The rotating body of a small drive wheel, 600 a year, which carries a moulded polyurethane tread of 125 mm diameter and 60 mm width and is turned from within by a ring gear. From the wheel's middle plane, two ball bearings of 100 mm outside diameter and 10 mm width have their inner faces at 16.5 mm on each side, and a 100 × 5 mm lip seal lies outside each; between them goes the ring gear, 92.06 mm across, from −15 to +16 mm, with two opposite keys 8 mm wide and 25 mm long that stand out 3 mm. Fixed housings begin at 33 mm on each side. The wheel carries 300 kg, three times that in jolts, and up to 214 N m. The motor inside can warm it to 80 °C.

Bearings, seals, gear and tread all share one axis, so this is a turned part. 6061 tube keeps it light and wastes little.

It is 64 mm long, which leaves 1 mm to the housings, and 109 mm outside, so the tread is 8 mm thick. Each end has a 99.97 mm bore that grips the bearing and takes the seal. The wall there is 4.5 mm. Between them a 92 mm bore holds the ring gear, which is pressed in from one side against a rib of 88 mm bore. At 80 °C aluminium outgrows steel by about 0.07 mm on 100 mm, which undoes the bearings' 0.03 mm of grip and the gear's 0.06 mm, so all three are also set in retaining compound.

Two keyways, 8 mm wide and 3.3 mm deep in that bore, are broached straight through. They stay inside the bearing seats' radius and don't touch those seats. The keys take 214 / 0.046 = 4,650 N together, at most about 45 MPa on their flanks.

Two grooves around the rim, 4 mm wide and 1 mm deep, key the tread against sideways force. The rim is also knurled and primed for the bond.

The part in build123d (millimetres):

```python
"""Hub."""

from build123d import *

LEAD = 0.5  # lead-in chamfer
TIGHT = 0.02  # unit of grip: the bearing seats are 1.5 times this under the bearings' size
STEER_M = 2
RING_TEETH = 110
RING_OD = STEER_M * (RING_TEETH + 2)
HUB_D, HUB_HALF, HUB_LAND, HUB_RIB = 109, 32, 92, 88
BEARING_OD = 100
BEARING_Z = 16.5
GEAR_LOW = -15
HUB_SEAT = BEARING_OD - 1.5 * TIGHT
HUB_SECTION = [(HUB_D, -HUB_HALF, LEAD), (HUB_D, HUB_HALF, LEAD), (HUB_SEAT, HUB_HALF, 1), (HUB_SEAT, BEARING_Z), (HUB_LAND, BEARING_Z, LEAD), (HUB_LAND, GEAR_LOW),
               (HUB_RIB, GEAR_LOW), (HUB_RIB, -BEARING_Z), (HUB_SEAT, -BEARING_Z), (HUB_SEAT, -HUB_HALF, 1)]
HUB_GROOVES = [(HUB_D - 2, z - 2, z + 2) for z in (-8, 8)]  # with a knurl they key the tread: diameter, from, to
HUB_KEY = 8
HUB_KEY_TO = 49.3


def outline(points):
    """A closed sketch through (x, y) corners; a third number is a chamfer there, or a radius if negative."""
    with BuildSketch() as sketch:
        with BuildLine():
            Polyline(*[p[:2] for p in points], close=True)
        make_face()
        for x, y, size in (p for p in points if len(p) > 2):
            corner = sketch.vertices().sort_by_distance((x, y, 0))[0]
            chamfer(corner, size) if size > 0 else fillet(corner, -size)
    return sketch.sketch


def half(section):
    """Half the section of a round piece, with the radius along x."""
    return outline([(d / 2, *rest) for d, *rest in section])


def upright(section):
    """The half section stood up beside the z axis, ready to revolve."""
    return Plane.XZ * (half(section) if isinstance(section, list) else section)


def turned(section):
    with BuildPart() as piece:
        revolve(upright(section), Axis.Z)
    return piece.part


def sleeve(bore, outside, long, low=0):
    return turned([(bore, low), (outside, low), (outside, low + long), (bore, low + long)])


def groove(d, low, high, outside=RING_OD):
    return sleeve(d, outside, high - low, low)


with BuildPart() as hub:
    revolve(upright(HUB_SECTION), Axis.Z)
    add([groove(*size) for size in HUB_GROOVES], mode=Mode.SUBTRACT)
    Box(2 * HUB_KEY_TO, HUB_KEY, 2 * HUB_HALF, mode=Mode.SUBTRACT)  # two keyways

result = hub.part
```
